Along one side of a robot's boom, the lower run of an energy chain 28 mm wide and 19 high needs something to lie on. Heights are from the top of the rail bed, y is sideways from the boom's centre, x along it. The bed ends at y = -60, while the chain runs at y = -91, from about x = -905 to its fixed end at -279, where two M4 screws hold it at x = -269 and -259. A rail's edge stands at y = -48, and its guide blocks pass over the bed's margin 4.6 mm up. The boom's wall is at y = -114, with a bevel that cuts the lower corner: it passes through (-109, 0) and rises outward at 60°. The load is under 20 N, indoors; 40 are needed each year.

The chain lies wholly beyond the bed's edge, so its support must overhang. A standard aluminium angle, 60 × 20 × 3, does that with no bending or welding: sawn to 695, with one leg flat on the bed and the other upright outside the chain to keep it in its lane.

The flat leg reaches from y = -109 to -49, which leaves 1 to the rail. Its 3 of thickness passes under the guide blocks with 1.6 to spare. The five M4 screws that hold it are in the blocks' path, so they are countersunk.

The outer lower corner would touch the boom's bevel. A 3 mm chamfer along the heel gives about 1.5 of room. Two M4 threads near the front end take the chain's fixed end. With under 20 N on it, the 49 overhang needs no ribs.

The model, in build123d:

```python
"""Chain trough."""

from functools import cache
from math import acos, sin, tan
from build123d import *

STROKE = 1200
CLEARANCE = {2.5: 2.9, 3: 3.4, 4: 4.5, 5: 5.5, 6: 6.6, 8: 9, 10: 11, 12: 13.5, 16: 17.5}
CONE = 2.24  # head of an ISO 10642 screw, in diameters


def moved(points, by):
    return [(x + by[0], y + by[1]) for x, y in points]


def up(z, points=((0, 0),)):
    """Places on a face that looks up."""
    return [Pos(x, y, z) for x, y in points]


def half_section(*steps):
    """Half the section of a round piece about z, from corners (diameter, z) or (diameter, z, chamfer)."""
    points, broken = [Vector(step[0] / 2, step[1]) for step in steps], []
    for k, (point, step) in enumerate(zip(points, steps)):
        neighbours = points[k - 1], points[(k + 1) % len(points)]
        broken += [point + (other - point).normalized() * step[2] for other in neighbours] if any(step[2:]) else [point]
    return Plane.XZ * Face(Wire.make_polygon(broken))


def closed(bends, z):
    """A face at height z inside a chain of bends, each a corner or an arc through three points, joined by lines."""
    points, edges = [p for bend in bends for p in bend], []
    if sum(a.cross(b).Z for a, b in zip(points, points[1:] + points[:1])) < 0:
        bends = [bend[::-1] for bend in reversed(bends)]
    for bend, following in zip(bends, bends[1:] + bends[:1]):
        edges += [Edge.make_three_point_arc(*bend)] if len(bend) == 3 else []
        edges += [Edge.make_line(bend[-1], following[0])] if (bend[-1] - following[0]).length > 1e-6 else []
    return Pos(0, 0, z) * Face(Wire(edges))


def outline(points, z=0):
    """A polygon from corners (x, y) or (x, y, radius)."""
    flat, bends = [Vector(*p[:2]) for p in points], []
    for k, (corner, p) in enumerate(zip(flat, points)):
        a, b = (flat[k - 1] - corner).normalized(), (flat[(k + 1) % len(flat)] - corner).normalized()
        r, half = p[2] if len(p) > 2 else 0, acos(max(a.dot(b), -1)) / 2
        bends.append([corner + a * r / tan(half), corner + (a + b).normalized() * (r / sin(half) - r), corner + b * r / tan(half)] if r else [corner])
    return closed(bends, z)


def holes(places, *steps):
    """Holes from their steps (diameter, depth); the tool starts just clear of the face."""
    section = half_section((0, 0.2), (steps[0][0], 0.2), *((d, -depth) for d, depth in steps if d), (0, -steps[-1][1]))
    with Locations(*places):
        add(Solid.revolve(section, 360, Axis.Z), mode=Mode.SUBTRACT)


def drill(places, d, depth):
    holes(places, (d, depth))


def countersink(places, m, depth):
    holes(places, (CONE * m + 0.2, -0.1), (CLEARANCE[m], (CONE * m - CLEARANCE[m]) / 2), (CLEARANCE[m], depth))


CHAIN_PITCH = 26
CHAIN_X = -91
CHAIN_BEND = -905
TONGUE_L = 30
CHAIN_MOVING = CHAIN_BEND + CHAIN_PITCH
CHAIN_FIXED = CHAIN_MOVING + STROKE / 2
TROUGH_W, TROUGH_H, TROUGH_T, TROUGH_X, TROUGH_ENDS = 60, 20, 3, -109, (-935, -240)  # angle 60 x 20 x 3
TROUGH_HEEL = 3  # a chamfer, to pass the boom's bevel
TROUGH_SCREWS = [(x, -55) for x in range(-910, -240, 160)]
TONGUE_SCREWS = [(TONGUE_L / 2 + x, 0) for x in (-5, 5)]


@cache
def make_chain_trough():
    """Lies on z = 0, along x."""
    inner = TROUGH_X + TROUGH_T
    with BuildPart() as trough:
        extrude(Plane.YZ.offset(TROUGH_ENDS[0]) * outline([(TROUGH_X, 0), (TROUGH_X + TROUGH_W, 0), (TROUGH_X + TROUGH_W, TROUGH_T), (inner, TROUGH_T), (inner, TROUGH_H), (TROUGH_X, TROUGH_H)]),
                TROUGH_ENDS[1] - TROUGH_ENDS[0])
        chamfer(trough.edges().filter_by(Axis.X).group_by(Axis.Z)[0].sort_by(Axis.Y)[0], TROUGH_HEEL)
        countersink(up(TROUGH_T, TROUGH_SCREWS), 4, TROUGH_T)
        drill(up(TROUGH_T, moved(TONGUE_SCREWS, (CHAIN_FIXED, CHAIN_X))), 4, TROUGH_T)
    return trough.part


result = make_chain_trough()
```
